The rear wheel of a crawler belt turns on a fixed axle that springs pull back to keep the belt tight. The axle spans two plastic plates, each 20 mm thick, with 80 mm between them. Each plate has a slot 16.2 mm wide in which the axle's end slides 22 mm.

The wheel runs on two polymer bushes of 20 mm bore, whose loads are centred 28 mm to each side of the middle; over its bushes it is 79 mm long. In the middle of each plate's thickness, 50 mm from the axle's middle, an M6 stud pulls square to the axle with up to 750 N. The axle doesn't turn, lies in seawater and sand, and mustn't wander sideways. 40 are needed yearly.

Sea-wetted bushes want a smooth, rustproof journal, so this is bright 316 bar with turned ends, ground centreless to 19.9 mm: 0.1 mm of play in the bushes.

The ends are turned down to 16 mm for the slots. The shoulders that this leaves are 79.4 mm apart, so the axle is held sideways between the plates with 0.3 mm at each end, and needs no clips or washers. The necks end flush with the plates' outer faces, 120 mm overall.

Each stud screws into an M6 thread right across the neck, 50 mm from the middle. The pull thus acts in the middle of the plate, and the stud also stops the axle from turning with the wheel.

Bending is small. Between the bushes, 750 N × 22 mm is 16.5 N m on a 19.9 mm section, or 21 MPa. The bushes and slots set the diameters, not strength.

The part in CadQuery (millimetres):

```python
"""Idler axle."""

import cadquery as cq

LEAD = 0.5                      # lead-in chamfer
PLATE = 20
TRACK_GAP = 80                                  # between side plate and outer plate
AXLE_D = 20
AXLE_PLAY = 0.1
AXLE_END_D = 16
THREAD = 6


def idler_axle_holes():
    z = (TRACK_GAP + PLATE) / 2
    return (
        cq.Workplane("YZ")
        .pushPoints([(0, z), (0, -z)])
        .circle(THREAD / 2)
        .extrude(AXLE_END_D / 2 + LEAD, both=True)
    )


r, neck, shoulder, end = (AXLE_D - AXLE_PLAY) / 2, AXLE_END_D / 2, TRACK_GAP / 2 - 0.3, TRACK_GAP / 2 + PLATE

necks = cq.Workplane("XY").cylinder(2 * end, neck).faces("|Z").edges().chamfer(1)

result = (
    cq.Workplane("XY")
    .cylinder(2 * shoulder, r)
    .faces("|Z")
    .edges()
    .chamfer(LEAD)
    .union(necks)
    .cut(idler_axle_holes())
)
```
